This is the bottom plate of a welded stand under a tilting turntable. The stand is bolted to a flat, machined plate and must return to the same spot after removal.

Datum: the stand's centre, y along the tilt axis.

- Welded on top: two webs, x ±120 to ±132, y ±180; two walls, y ±180 to ±192, x ±210; two channels outside the walls, out to y ±280, x ±139.
- Fixed from above by four M16 screws at (±190, ±222).
- Two 12 mm dowels at (190, 140) and (−190, −140).
- The deck below ends at y ±300.
- Load: 8 kN down and a peak of 4.2 kN m about y.
- 200 a year, painted, indoors.

Welding will pull this plate out of flat, yet it has to sit flat and repeat its position. So it is cut from 25 mm S235 and finished only once the stand is welded: the underside is faced by 3 mm, to 22, and the holes are drilled and reamed in the same state.

The outline is 450 × 580 mm. That leaves a ledge of 15 mm beyond the walls and 10 beyond the channels for the weld. The screws stand in the open corners beside the channels, where a key reaches them. At the peak moment each takes 4.2 / (0.38 × 2) = 5.5 kN, which is little for M16.

Holes are 18 mm for the screws, with play, because the two reamed 12 mm holes do the locating. A 200 mm window in the middle saves 5.4 kg. The outer edges are broken by 1.5 mm on both faces.

CAD program (CadQuery, mm):

```python
"""Stand base."""

import cadquery as cq

CLEARANCE = 18  # M16, for which ISO 273 medium has 17.5
ROUGH_EDGE = 1.5
STOCK = 3  # left on the plate for facing after welding

RISER_PLATE = 25
FACED_T = RISER_PLATE - STOCK  # the faces that are bolted together are milled flat after welding
RISER_WINDOW = 200
STAND_BOLTS = [(190, 222), (-190, 222), (-190, -222), (190, -222)]
STAND_DOWELS = [(190, 140), (-190, -140)]

result = (
    cq.Workplane("XY")
    .box(450, 580, FACED_T, centered=(True, True, False))
    .edges("|Z")
    .fillet(8)
    .faces("<Z or >Z")
    .edges()
    .chamfer(ROUGH_EDGE)
    .faces(">Z")
    .workplane(origin=(0, 0, FACED_T))
    .hole(RISER_WINDOW)
    .pushPoints(STAND_BOLTS)
    .hole(CLEARANCE)
    .pushPoints(STAND_DOWELS)
    .hole(12)
)
```
